One pin ties the closing toggle, the middle pole and the opening springs to a circuit breaker's main shaft. We make 3,000 breakers a year, with one pin in each.

From the pin's middle, the parts on it are:

- a pole link, 8 mm thick, bore 8.1 mm, centred;
- two shaft arms, 4 mm thick, at 6.3 mm each side;
- two toggle links, 3 mm thick, at 10 mm each side;
- an indicator link, 1.5 mm thick, 15.3 mm to the left;
- two spring hooks of 2 mm wire, 30 mm each side.

Bores are 8 mm unless stated. All parts must keep their places and turn freely. The pin swings 43 degrees on a 34 mm radius between frames 80 mm apart, and is fitted sideways through a 14 mm hole in one of them.

At an 80 kA fault's peak the toggle links push with 6 kN together against the pole link's 5.5 kN, by estimate. Each spring pulls with about 130 N.

Five kinds of part share this pin, so I keep it one plain diameter that slides through them all and locate them with grooves. It is turned from 42CrMo4, hardened, ground and blackened.

- **Diameter:** 7.9 mm, which runs with 0.1 mm play in the 8 mm bores. In the fault the middle sees about 3000 x 10 - 2750 x 2 - 250 x 6.3 = 23 N m, or 470 MPa over 48 mm³. That calls for hardened steel.
- **Length:** 76 mm, so each end clears its frame by 2 mm.
- **Clip grooves:** four, 6 mm in diameter. Two hold the toggle links in and two flank the indicator link. All lie outside the toggle links, where only the springs bend the pin.
- **Hook grooves:** 2.4 mm wide and 6 mm in diameter, at 30 mm each side. They stop the 2 mm hooks from wandering along the pin.

With no head or shoulder, it passes the frame's hole from one side.

The model, in build123d:

```python
"""Arm pin."""

from build123d import *

ZERO = (0, 0)
SIDES = (1, -1)  # right, left
PIN_PLAY = 0.1
OPENING_SPRING_X = 30
KNEE_CLIPS = (-12.3, 11.6)
ARM_CLIPS = (*KNEE_CLIPS, -16.9, -14.4)


def outline(*points, r=0):
    """A polygon; a third number at a corner, or r for all of them, rounds it."""
    area = sum(a[0] * b[1] - a[1] * b[0] for a, b in zip(points, points[1:] + points[:1]))
    with BuildSketch(mode=Mode.PRIVATE) as sketch:
        Polygon(*[p[:2] for p in (points if area > 0 else points[::-1])], align=None)
        for p in points:
            if radius := p[2] if len(p) > 2 else r:
                fillet(sketch.vertices().sort_by_distance((*p[:2], 0))[0], radius)
    return sketch.sketch


def discs(d, *centres):
    with BuildSketch(mode=Mode.PRIVATE) as sketch:
        with Locations(*centres or [ZERO]):
            Circle(d / 2)
    return sketch.sketch


def pad(axis, start, end, *sketches, draft=0, r=0, mode=Mode.ADD):
    """Extrudes sketches along an axis; with draft they narrow from start to end, and r rounds the end."""
    plane = {"x": Plane.YZ.offset(start), "y": Plane.XZ.offset(-start), "z": Plane.XY.offset(start)}[axis]
    depth = start - end if axis == "y" else end - start
    bases = [face if face.normal_at().Z > 0 else -face for sketch in sketches for face in sketch.faces()]
    prisms = [Solid.extrude(face, (0, 0, abs(depth))) for face in bases]
    if draft:
        prisms = [prism.draft(prism.faces().sort_by(Axis.Z)[1:-1], Plane.XY, draft) for prism in prisms]
    if r:
        prisms = [prism.fillet(r, prism.faces().sort_by(Axis.Z)[-1].edges()) for prism in prisms]
    add([plane * (prism if depth > 0 else prism.mirror(Plane.XY)) for prism in prisms], mode=mode)


def cut(axis, start, end, *sketches, draft=0, r=0):
    pad(axis, start, end, *sketches, draft=draft, r=r, mode=Mode.SUBTRACT)


def shaft(axis, start, *steps, lead=0.5):
    """A turned body from (diameter, end) steps, chamfered at both ends."""
    corners, at = [], start
    for d, end in steps:
        corners += [(at, d / 2), (end, d / 2)]
        at = end
    if lead:
        corners[:1] = [(start, steps[0][0] / 2 - lead), (start + lead, steps[0][0] / 2)]
        corners[-1:] = [(at - lead, steps[-1][0] / 2), (at, steps[-1][0] / 2 - lead)]
    plane, about = {"x": (Plane.XY, Axis.X), "y": (Plane.YZ, Axis.Y), "z": (Plane.ZX, Axis.Z)}[axis]
    revolve(plane * outline((start, 0), *corners, (at, 0)), about)


CLIPS = {3.2: (7, 0.6), 4: (9, 0.7), 5: (11, 0.7), 6: (12, 0.7), 8: (16, 1)}  # groove: outside, thickness


def clip_grooves(groove, *faces, axis="x"):
    """Grooves for E-clips that stand on these coordinates."""
    for at in faces:
        cut(axis, at - 0.025, at + CLIPS[groove][1] + 0.025, discs(20) - discs(groove))


d = 8 - PIN_PLAY
half = 38
clips = ARM_CLIPS
hooks = [s * OPENING_SPRING_X for s in SIDES]

with BuildPart() as pin:
    shaft("x", -half, (d, half))
    clip_grooves(6, *clips)
    for x in hooks:
        cut("x", x - 1.2, x + 1.2, discs(10) - discs(6))

result = pin.part
```
